- Job: carries the arm of a small trim float below the tool bar of an underwater vehicle.
- Datum: centre of the PVC tee on the tool bar. The tee's branch points straight down; its socket has a 20.1 mm bore and runs from 11 to 27 mm below the datum.
- Below it, a PVC elbow has its centre 86 mm under the datum. Its upward socket has the same bore and depth, with its stop 11 mm above the elbow's centre.
- Worst load: the float hits a pool wall. That puts 180 N, directed aft, at a point 20 mm above the datum, 71 mm ahead of the sockets' axis and 14 mm to one side.
- Chlorinated water to 30 °C. The inside must flood and drain through both ends.
- One a year.

The bump decides the wall. Bending is greatest where the bare pipe enters the elbow's socket, 59 mm below the tee's centre. There the moment is 180 N × 79 mm = 14.2 N m. Standard 20 mm PVC pipe with a 1.5 mm wall has a section modulus of 375 mm³, so it sees 38 MPa. PVC yields at about 50 MPa, so this holds with a modest margin. The twist of 180 N × 14 mm adds only about 3 MPa of shear.

PVC also cements into both PVC sockets. The two stops lie 86 − 2 × 11 = 64 mm apart, and the pipe is sawn to that, so it bottoms at both ends with a full 16 mm in each socket. I drill no holes: the open ends flood it, and a hole would raise the stress in a wall that has little to spare.

The part in build123d (millimetres):

```python
"""Drop pipe. z = 0 is its upper end, 11 mm below the tee's centre, and z points down to the elbow."""

from build123d import *

X = Vector(1, 0, 0)
Z = Vector(0, 0, 1)
ZERO = Vector(0, 0, 0)
CUT = Mode.SUBTRACT
PIPE = 20
PIPE_WALL = 1.5
STOP_90 = 11
BAR_Z = 102
ARM_Z = 16
DROP_PIPE = BAR_Z - ARM_Z - 2 * STOP_90


def rod(d, start, end, way=Z, at=ZERO, mode=Mode.ADD):
    """A round boss or bore along way."""
    with BuildSketch(Plane(Vector(at) + way * start, z_dir=way)) as section:
        Circle(d / 2)
    extrude(section.sketch, amount=end - start, dir=way, mode=mode)


length = DROP_PIPE
d = PIPE
wall = PIPE_WALL
holes = ()
hole = 0
through = False

with BuildPart() as part:
    with BuildSketch():
        Circle(d / 2)
        Circle(d / 2 - wall, mode=CUT)
    extrude(amount=length)
    for z in holes:
        rod(hole, -d * through, d, X, Z * z, CUT)

result = part.part
```
